Air fittings with an M5 thread 5 mm long screw into a glass-filled nylon cap, which needs a durable thread moulded into each of its two bosses, 3,000 a year in all. The boss is 14 mm in diameter and 8.5 mm high, with a 5.6 mm air hole on its axis below the insert; from the boss's outer face as datum, the fitting seals on that face through a nylon washer 10 mm outside and 5 mm inside. The insert has to resist being turned or pulled out when the fitting is tightened or its tube is tugged, at up to 8 bar.

Hexagon bar gives the grip against turning without any milling. The insert is turned from 9 mm brass, which cuts cleanly and does not rust in moist air. The hexagon is left on the inner 3.5 mm only, where 1.9 mm of plastic still surrounds its corners.

Above it, a 7 mm waist fills with nylon and stops the insert from pulling out. An 8.6 mm flange, 1.2 mm thick, forms the sealing face. The 10 mm washer bears on this brass and also covers the joint between brass and plastic.

The face is cut in the same chucking as the thread, so it is square to the fitting. At 7 mm long, the insert takes the full 5 mm of thread and leaves 1.5 mm of cap beneath it. The M5 thread runs right through, to let the air pass.

The part in build123d (millimetres):

```python
"""Port insert."""

from build123d import *

EDGE = 0.3
INSERT_L, INSERT_AF, INSERT_HEX_L = 7, 9, 3.5
INSERT_FACE_D, INSERT_FACE_T, INSERT_WAIST_D = 8.6, 1.2, 7
PORT_THREAD_D = 5
HANGING = (Align.CENTER, Align.CENTER, Align.MAX)


def insert_blank():
    """The outside of a port insert, from its sealing face on z = 0 downward."""
    with BuildPart() as blank:
        with BuildSketch(Plane.XY.offset(-INSERT_L)):
            RegularPolygon(INSERT_AF / 2, 6, major_radius=False)
        extrude(amount=INSERT_HEX_L)
        Cylinder(INSERT_WAIST_D / 2, INSERT_L, align=HANGING)
        Cylinder(INSERT_FACE_D / 2, INSERT_FACE_T, align=HANGING)
    return blank.part


blank = insert_blank()
with BuildPart() as insert:
    add(blank)
    CounterSinkHole(PORT_THREAD_D / 2, PORT_THREAD_D / 2 + EDGE, counter_sink_angle=90)

result = insert.part
```
